Design the rotating hub that carries the rack platter of a microplate store on a fixed axle.

Heights are from the platter's underside.
- Platter: 12 mm thick, 50.05 mm centre bore, four M5 threads in its top face on a 39 mm radius
- Two 6004 bearings (42 mm outside, 12 mm wide) at heights 2 to 14 and 78 to 90 mm. Their inner rings are 27 mm outside and stand still
- A loose 25 mm spacer sleeve lies between the inner rings and must stay in line while the axle is pushed in
- The axle ends at 110 mm, its nut at 107 mm. A lift-off dust cap, with a 42.9 mm plug 5 mm long and a 60 mm rim, covers them
- Racks stand beyond 110 mm radius
- Load: platter and full racks hang about 375 N on it, with a tipping moment of 19.6 N m
- Ethanol wipes; 100 a year

With its bearings 76 mm apart, the hub puts 19.6 / 0.076 = 258 N on each. Spread over a seat, that is 258 / (42 x 12) = 0.5 MPa, so 6061-T6 is ample. It is turned, and anodised with the seats masked.

One bearing goes in from each end, against a shoulder. The shoulders are bored out to 36 mm for a depth of 2 mm, so they touch the outer rings only. Between them the bore is 27 mm, which leaves the 25 mm spacer 1 mm a side and keeps it in line for the axle.

The seats are 41.99 mm, a light press. Above the upper one the bore opens to 43 mm, so the bearing drops in freely until the last 12 mm. The same mouth takes the cap's plug. At 117 mm the hub stands 7 mm above the axle's end, enough for that plug.

A 50 mm spigot centres the platter, and a 92 x 9 mm flange on top of it takes the four screws.

The model, in FreeCAD:

```python
"""Hub. A bearing goes in from each end, against a shoulder that touches only its outer ring."""

import FreeCAD as App
import Part
from FreeCAD import Vector
from math import cos, radians, sin

CLEAR = {2: 2.4, 2.5: 2.9, 3: 3.4, 4: 4.5, 5: 5.5, 6: 6.6}
PRESS = 0.01


def polar(r, angle):
    return r * cos(radians(angle)), r * sin(radians(angle))


PLATTER_T = 12
HUB_SCREWS = [polar(39, 45 + 90 * k) for k in range(4)]
HUB_BEARING = (20, 42, 12)
HUB_SEATS = (2, 78)
HUB_SHOULDER = (36, 2)
HUB_BORE = 27
HUB_MOUTH = 43
HUB_H = 117
HUB = [(50, PLATTER_T), (92, 9), (60, HUB_H - PLATTER_T - 9)]  # turned pieces: diameter and length of each step


def turned(steps, z=0):
    pieces = []
    for d, length in steps:
        pieces.append(Part.makeCylinder(d / 2, length, Vector(0, 0, z)))
        z += length
    return pieces[0].multiFuse(pieces[1:]).removeSplitter()


lower, upper = HUB_SEATS[0] + HUB_BEARING[2], HUB_H - HUB_SEATS[1]
top, down = Vector(0, 0, HUB_H), Vector(0, 0, -1)

hub = turned(HUB)
hub = hub.cut(Part.makeCylinder(HUB_BORE / 2, HUB_H))
for end, way, depth in ((Vector(0, 0, 0), Vector(0, 0, 1), lower), (top, down, upper)):
    hub = hub.cut(Part.makeCylinder((HUB_BEARING[1] - PRESS) / 2, depth, end, way))
    hub = hub.cut(Part.makeCylinder(HUB_SHOULDER[0] / 2, depth + HUB_SHOULDER[1], end, way))
hub = hub.cut(Part.makeCylinder(HUB_MOUTH / 2, upper - HUB_BEARING[2], top, down))

# the rims of the openings at both ends
rims = [
    e
    for e in hub.Edges
    if isinstance(e.Curve, Part.Circle)
    and e.Curve.Radius < HUB_MOUTH / 2 + 1
    and min(abs(e.Curve.Center.z), abs(e.Curve.Center.z - HUB_H)) < 0.001
]
hub = hub.makeChamfer(1, rims)

for x, y in HUB_SCREWS:
    hub = hub.cut(Part.makeCylinder(CLEAR[5] / 2, HUB_H, Vector(x, y, 0)))

result = hub
Part.show(result)
```
